This plate closes the bottom of a small hot-air engine's chamber and takes in heat from a cup of hot water, on which the engine stands loose.

Measured from the plate's centre and upper face:

- The cup's mouth is 84 mm across, its rim's crest 87 mm and its outside 90 mm. Cover the mouth by at least 3 mm all round and sit flat on the crest.
- A clear tube stands on the upper face, touching it from 74 to 77 mm diameter, with an O-ring outside that out to 80 mm.
- Seven countersunk M2 x 6 screws (ISO 7046) come from below, evenly spaced on a 42 mm radius. Each pulls with 15 N on a pillar that ends 0.6 mm above the plate, and needs 2.5 mm of thread there.
- A moving disc passes 1.4 mm above the upper face.
- Steam below, 75 °C.
- Up to 60 g and 105 mm across.
- 1,000 a year.

The plate has to pass heat, resist steam and stay under 60 g. Aluminium 6061 does this: at 92 mm across and 2.66 mm thick it weighs 47 g, where brass would weigh about 150 g. It is laser cut from sheet, drilled and countersunk, then black anodised against the damp.

The 92 mm diameter covers the mouth by 4 mm all round. The screw circle lies over the inner edge of the cup's rim, so a proud head would make the engine rock. Each countersink is therefore opened to 5 mm, which sinks the head 0.3 mm below the face and leaves a 1.36 mm land under it. The screw then reaches 3 mm into its pillar.

The 2.4 mm holes start 40.8 mm from the centre, outside the O-ring, so they need no seal of their own. The upper face stays plain for the tube, the ring and the moving disc. Both edges have a 0.5 mm chamfer.

The model, in CadQuery:

```python
"""Hot plate. z = 0 is the underside; the upper face lies at z = PLATE_T."""

import cadquery as cq

M2 = 2
M3 = 3
CLEAR, SINK = {M2: 2.4, M3: 3.4}, {M2: 4.4, M3: 6.3}  # seats for ISO 7046 heads
SUNK = 0.3  # M2 countersunk heads lie this far below their face
M2_SEAT = SINK[M2] + 2 * SUNK
PLATE_D = 92
PLATE_T = 2.66
PLATE_BEVEL = 0.5
PILLARS = 7
PILLAR_R = 42

UNDERSIDE = cq.Plane(origin=(0, 0, 0), xDir=(-1, 0, 0), normal=(0, 0, -1))

plate = (
    cq.Workplane("XY")
    .circle(PLATE_D / 2)
    .extrude(PLATE_T)
    .edges("%CIRCLE")
    .chamfer(PLATE_BEVEL)
    .copyWorkplane(cq.Workplane(UNDERSIDE))
    .polarArray(PILLAR_R, 90, 360, PILLARS)
    .cskHole(CLEAR[M2], M2_SEAT, 90)
)

result = plate
```
